- Right wall of a vacuum oven's cabinet, with the front frame and door recess on that side. 400 a year.
- Datum: chamber axis at the cabinet's front; x right, y back, z up.
- The cabinet's top turns down at x 216 and ends at z 200; the front frames meet on the corner's diagonal.
- Base at z -282, screws at x 207, y 80, 220, 360, 500. Back panel at y 592, screws at x 207, z -200, -10, 180. All M4.
- Door: 333 mm square, inner face at y 22, hinged at x -196, y -51.
- Control panel: closes the front below the door, out to x 175.6. Its top folds back at z -176 as the recess's sill and ends in a 14 mm lip at y 30, mitred to this wall's lip.
- Hot chamber collar, face at y 35.9, reaching x 212: M4 threads at x 168.5, z 0 and ±120. Between it and this wall's lip lies 5 mm of glass tape, with ceramic tubes round the screws.
- Door clamp: two M5 screws at x 185 and 207, z 0, pull 2.5 kN forward on the chamber, through 10 mm of mica behind this wall.
- Port, 19 mm: mouth at x 212, y 314, z 4.
- The wall is lowered over the chamber, whose parts may sit 1.5 mm off.

The door's swing fixes the recess. Its inner corner is 362.5 mm across and 73 mm back from the hinge axis, so it travels on a radius of 370 mm and crosses the cabinet's front at x 170. I put the recess wall at x 176, which leaves 6 mm.

One strip of 0.91 mm steel is laser-cut and folded into lip, recess wall, front frame, side and rear flange. It is then welded to the top and powder coated with it. The recess wall runs on below the door down to the base, where it stiffens the frame's inner edge beside the control panel.

The clamp's 2.5 kN never bends this sheet: clamp and mica squeeze it between them, and the screws pass through 8.5 mm holes to the chamber. The lip's holes are 7 mm for M4, for the same errors and growth.

The bottom flange is 16 mm wide and starts at y 50, clear of the collar as the wall comes down. A 40 mm gap in it lets the port through.

CAD program (FreeCAD, mm):

```python
"""Shell side."""

import math

import FreeCAD as App
import Part
from FreeCAD import Vector

SKIN, SKIN_R = 0.91, 0.91  # 20 gauge sheet and its inside bend radius
FLOAT = {4: 7, 5: 8.5}  # where the cabinet is screwed to the chamber: room for welding errors and growth with heat
WELD_NUT_HOLE = 6
CAB_W, CAB_D, CAB_H = 432, 592, 498
OPENING, RECESS, LIP = 352, 30, 14  # the door's recess and the lip at its bottom
SEAM = 0.2  # gap at welded mitres
CORNER_WELD, CORNER_TAB = 33, 0.7  # the top corners are welded, not bent, beside the recess
FLANGE = 16  # rear and bottom flanges
SOLE_Y = ((50, 294), (334, CAB_D - 20))  # ends of the bottom flanges: the valves' ports pass between them
RELIEF = 1.5
FLANGE_X = CAB_W / 2 - 9
LIP_SCREW, LIP_SCREW_PITCH = 168.5, 120
LIP_ROW = (-LIP_SCREW_PITCH, 0, LIP_SCREW_PITCH)
SHELL_LIP_HOLES = [(LIP_SCREW, v) for v in LIP_ROW]
SOLE_HOLES = [(FLANGE_X, y) for y in (80, 220, 360, 500)]
REAR_HOLES = [(FLANGE_X, v) for v in (-200, -10, 180)]
SHELL_PORT_D = 26
STILE_X = (CAB_W + OPENING) / 4
VALVE_Y, VALVE_UP = 314, 4
CLEVIS_SCREW_X = 11
X, Y, Z = Vector(1, 0, 0), Vector(0, 1, 0), Vector(0, 0, 1)
SIDES = (-1, 1)


def folded(points, thick, radius):
    """Section of bent stock: one face runs through the points, and the metal lies to its left."""
    path = [Vector(*p) for p in points]
    left = [Vector(a.y - b.y, b.x - a.x, 0).normalize() for a, b in zip(path, path[1:])]
    mitres = [left[0], *((a + b) * (1 / (1 + a.dot(b))) for a, b in zip(left, left[1:])), left[-1]]
    back = [p + m * thick for p, m in zip(path, mitres)]
    path_r, back_r = [0], [0]
    for a, b in zip(left, left[1:]):
        outer, inner = (path_r, back_r) if a.cross(b).z > 0 else (back_r, path_r)
        outer.append(radius + thick)
        inner.append(radius)
    corners = path + back[::-1]
    radii = path_r + [0, 0] + back_r[:0:-1] + [0]

    bends = []
    for i, (p, r) in enumerate(zip(corners, radii)):
        before = (corners[i - 1] - p).normalize()
        after = (corners[(i + 1) % len(corners)] - p).normalize()
        half = before.getAngle(after) / 2
        run = r / math.tan(half)
        middle = p + (before + after).normalize() * (r / math.sin(half) - r)
        bends.append((p + before * run, middle, p + after * run, r))
    edges = []
    for i, (start, middle, end, r) in enumerate(bends):
        edges.append(Part.LineSegment(bends[i - 1][2], start).toShape())
        if r:
            edges.append(Part.Arc(start, middle, end).toShape())
    return Part.Face(Part.Wire(edges))


def prism(points, y, depth):
    """Polygon of (x, z) points, extruded to the back from y."""
    corners = [Vector(x, y, z) for x, z in points]
    return Part.Face(Part.makePolygon(corners + corners[:1])).extrude(Y * depth)


def hole(diameter, point, direction):
    """Drill for the sheet that lies from the point along the direction."""
    return Part.makeCylinder(diameter / 2, 3 * SKIN, point - direction * SKIN, direction)


SHELL_HALF, SHELL_BEND = CAB_W / 2, SKIN + SKIN_R
SHELL_FLAT, SHELL_BOTTOM = SHELL_HALF - SHELL_BEND, SHELL_HALF - CAB_H
CORNER_L = CAB_D - SHELL_BEND - RELIEF - CORNER_WELD


def shell_section():
    """Lip, recess, front frame, wall and rear flange."""
    w, o = SHELL_HALF, OPENING / 2
    return folded([(o - LIP, RECESS), (o, RECESS), (o, 0), (w, 0), (w, CAB_D), (w - FLANGE, CAB_D)], SKIN, SKIN_R)


def shell_side():
    w, o, bend, flat, bottom = SHELL_HALF, OPENING / 2, SHELL_BEND, SHELL_FLAT, SHELL_BOTTOM
    side = shell_section().translated(Z * -CAB_H).extrude(Z * (2 * CAB_H))
    outline = [(SEAM, 0), (SEAM, bottom), (w + 1, bottom), (w + 1, flat), (flat + SEAM, flat)]
    side = side.common(prism(outline, -1, CAB_D + 2))
    # edge of the corner weld
    tab = Part.makeBox(SKIN, CORNER_WELD - RELIEF - bend, 2 * CORNER_TAB, Vector(w - SKIN, bend, flat - CORNER_TAB))
    side = side.fuse(tab).removeSplitter()
    sole = folded([(w - FLANGE, bottom), (w, bottom), (w, bottom + 2 * bend)], SKIN, SKIN_R)
    sole.rotate(Vector(0, 0, 0), X, 90)
    for start, end in SOLE_Y:
        relief = Part.makeBox(2 * bend, end - start + 2 * RELIEF, bend + 1, Vector(w - bend, start - RELIEF, bottom))
        flange = sole.translated(Y * start).extrude(Y * (end - start))
        side = side.cut(relief).fuse(flange).removeSplitter()
    # the lip ends in a mitre at the sill
    sill = [(SEAM, 0), (SEAM, bottom), (o + bend, bottom), (o + bend, SEAM - o), (o, SEAM - o)]
    return side.cut(prism(sill, RECESS - SKIN_R, LIP))


def shell_cuts():
    w, o = SHELL_HALF, OPENING / 2
    # the recess's walls end square
    cuts = [Part.makeBox(2 * SKIN, RECESS, 2 * SKIN, Vector(o - SEAM, SKIN, o - SEAM))]
    cuts += [hole(FLOAT[4], Vector(x, RECESS, z), Y) for x, z in SHELL_LIP_HOLES]
    cuts += [hole(FLOAT[5], Vector(STILE_X + s * CLEVIS_SCREW_X, 0, 0), Y) for s in SIDES]
    cuts += [hole(WELD_NUT_HOLE, Vector(x, CAB_D - SKIN, z), Y) for x, z in REAR_HOLES]
    cuts += [hole(WELD_NUT_HOLE, Vector(x, y, SHELL_BOTTOM), Z) for x, y in SOLE_HOLES]
    cuts.append(hole(SHELL_PORT_D, Vector(w - SKIN, VALVE_Y, VALVE_UP), X))
    return cuts


# takes the top's flange
notch = Part.makeBox(
    2 * SHELL_BEND,
    CORNER_L + 2 * SEAM,
    2 * FLANGE,
    Vector(SHELL_HALF - SHELL_BEND, CORNER_WELD - SEAM, SHELL_HALF - FLANGE),
)
side = shell_side().cut(notch)
for tool in shell_cuts():
    side = side.cut(tool)

result = side.removeSplitter()
Part.show(result)
```
